The front roller of a floor robot turns on this axle at up to 230 rpm, close to dust and damp floors. Measured from the axle's middle, the roller reaches 10 mm to each side and has a bore that narrows to 3.62 mm at the middle, where it bears; the fork's pocket reaches 10.8 mm, springy prongs from 11.0 to 13.4 mm grip the axle in round seats of 2.54 mm, and a closed wall stands at 14.8 mm. The roller normally carries 2 N but takes the robot's whole 19 N when it is set down nose first, and 60,000 axles are needed a year.

Since the roller bears at its middle, that is where the axle bends most: 9.5 N × 12.2 mm = 116 N mm. On a diameter of 3.5 mm this gives 28 MPa, far below what drawn brass stands, so steel isn't needed. Brass doesn't rust on damp floors, and the free-cutting grade C360 turns quickly.

The 3.5 mm body runs with 0.12 mm of play in the bore. It is 21.2 mm long, so its shoulders stop 0.4 mm short of the prongs and keep the axle centred between them.

The ends are turned down to 2.5 mm for the seats. At 28 mm overall they pass right through the prongs and stay 0.8 mm clear of the wall on each side. Both tips have a 0.2 mm chamfer.

CAD program (OpenSCAD, mm):

```openscad
// Caster axle.

$fn = 96;

axle_d = 3.5;
axle_end_d = 2.5;
axle_body = 21.2;
axle_length = 28;

body = axle_body / 2;
end = axle_length / 2;
r = axle_d / 2;
tip = axle_end_d / 2;
chamfer = 0.2;

half = [[r, body], [tip, body], [tip, end - chamfer], [tip - chamfer, end], [0, end]];

module axle() {
    rotate_extrude()
        polygon(concat(
            [for (i = [len(half) - 1 : -1 : 0]) [half[i][0], -half[i][1]]],
            half
        ));
}

axle();
```
